A sample tray holds 16 glass bottles upright in a 4 × 4 grid. Its steel top has square windows of 63 mm at a pitch of 68 mm, too loose for bodies of 58 mm. This part lies under the top and must narrow all windows at once, to 58 mm or less, or free them fully for bodies of 60 mm.

Measured from the tray's middle:
- The top is 310 × 320 × 2 mm, and the part must stay within that length and width.
- Two hand knobs with M6x14 studs clamp the part from above. They pass diagonal slots centred at (68, −146) and (−68, 146), which let them move 5.6 mm each way in x and in y.
- Spacers of 12 mm diameter stand at (±120, ±151). There are 33 mm free below the top.
- It touches glass, must not scratch it, and gets wiped.

Required: 20 a year.

If a second grid has the same windows as the top, one diagonal push narrows all 16 openings in both directions. The liner therefore repeats the 63 mm windows at 68 mm pitch. A shift of 4 mm leaves 59 mm, and the full 5.6 mm leaves about 57.

Acetal is kind to glass and takes a thread. At 12 mm thickness the stud, after the 2 mm top, fills the whole M6 thread: two diameters, enough for a hand knob in plastic. The outline is flat, so it is routed from sheet, and only the two threads follow. It must not be laser-cut: acetal this thick melts and easily catches fire under the beam, and gives off formaldehyde.

The main field is 290 × 277 mm. A narrower part, 200 mm wide and 308 mm long, carries the knobs' threads between the spacers. In the middle position the field's edge is 6.5 mm from the spacers, more than the travel. At full travel the liner still stays within the top's 310 × 320 mm. Webs of 5 mm remain between the windows.

The model, in build123d:

```python
"""Tray liner. Pushed along the diagonal under the top, it narrows all windows at once."""

from build123d import *

Z = Vector(0, 0, 1)
CUT = Mode.SUBTRACT
SIDES = (-1, 1)
TRAY = (310, 320)
TRAY_PITCH = 68
TRAY_WINDOW = 63
TRAY_SCREW = (120, 151)
TRAY_KNOB = (68, -146)
TRAY_LINER_T = 12


def holes(d, points, z, depth):
    """Holes along z from the height z; a negative depth goes down."""
    with Locations(*[(x, y, z + depth / 2) for x, y in points]):
        Cylinder(d / 2, abs(depth), mode=CUT)


def plate(length, width, thickness, corner=2, about=(0, 0), z=0, mode=Mode.ADD):
    with BuildSketch(Plane.XY.offset(z)) as sketch, Locations(about):
        RectangleRounded(length, width, corner)
    extrude(Plane.XY.offset(z).location * sketch.sketch_local, thickness, dir=Z, mode=mode)


TRAY_KNOBS = [(-s * TRAY_KNOB[0], -s * TRAY_KNOB[1]) for s in SIDES]


def tray_windows(size, thickness, corner):
    with BuildSketch() as s, GridLocations(TRAY_PITCH, TRAY_PITCH, 4, 4):
        RectangleRounded(size, size, corner)
    extrude(s.sketch, thickness, mode=CUT)


with BuildPart() as p:
    plate(TRAY[0] - 20, 3 * TRAY_PITCH + TRAY_WINDOW + 10, TRAY_LINER_T, 20)
    plate(2 * TRAY_SCREW[0] - 40, TRAY[1] - 12, TRAY_LINER_T, 5)
    tray_windows(TRAY_WINDOW, TRAY_LINER_T, 15)
    holes(6, TRAY_KNOBS, 0, TRAY_LINER_T)

result = p.part
```
